Each of the four joint drives in an exoskeleton has a crossed roller bearing whose inner ring must be held against a shoulder on the output flange, which makes 400 fastenings a year. The flange carries an M58 × 1 thread. Measured from the ring's free face, the thread is full between 1.5 and 4.9 mm. The ring's face is flat from 61.2 to 73.8 mm diameter, and the outer ring, which turns against it, begins at 74.8 mm. The housing's ceiling is 6 mm above the ring's face and also turns. A sideways stumble tilts the joint with 99 N m, and the ring mustn't lift. The space is greased and closed, and has to be tightened from the open end before the housing goes on.

To keep the ring seated under 99 N m, the clamp needs about 4 × 99 / 0.0655 = 6 kN. Over 3.4 mm of engaged thread, roughly 310 mm² in shear, that is 19 MPa, so a thin nut of 7075-T6 is ample.

It is 5.5 mm thick, which leaves 0.5 mm under the turning ceiling. The outside is 71 mm, so it bears on the inner ring only and clears the outer one by 1.9 mm all round.

There is no room for flats, so four 3.2 mm holes on 64.5 mm take a pin spanner. They sit midway between thread and rim and stop 2 mm short of the bearing face. The nut is faced and threaded in one chucking, because a face out of square would tilt the ring. Thread lock secures it.

The model, in FreeCAD:

```python
"""Bearing nut. Clamps the inner ring of the crossed rollers against the flange's shoulder; it is set with thread lock. The ring's free face lies at z = 30, and Z runs away from the ring."""

import math
import FreeCAD as App
import Part
from FreeCAD import Vector

ROLLER_W = 13
ROLLER_Z = 17
NUT_THREAD = 58
NUT_D = 71
NUT_Z = ROLLER_Z + ROLLER_W
NUT_TOP = 35.5
DOWN = Vector(0, 0, -1)


def sin(angle):
    return math.sin(math.radians(angle))


def cos(angle):
    return math.cos(math.radians(angle))


def bolt_circle(d, count, start=0):
    return [(d / 2 * cos(start + 360 * k / count), d / 2 * sin(start + 360 * k / count)) for k in range(count)]


def turn(*profile):
    """Revolves a profile of (radius, z) about Z."""
    points = [Vector(r, 0, z) for r, z in profile]
    face = Part.Face(Part.makePolygon(points + points[:1]))
    return face.revolve(Vector(0, 0, 0), Vector(0, 0, 1), 360)


NUT_OUTSIDE = [(NUT_D / 2 - 0.5, NUT_Z), (NUT_D / 2, NUT_Z + 0.5), (NUT_D / 2, NUT_TOP)]

nut = turn((NUT_THREAD / 2, NUT_Z), *NUT_OUTSIDE, (NUT_THREAD / 2, NUT_TOP))
holes = [Part.makeCylinder(3.2 / 2, 3.5, Vector(x, y, NUT_TOP), DOWN) for x, y in bolt_circle(64.5, 4)]
nut = nut.cut(holes)  # for a pin spanner

result = nut
Part.show(result)
```
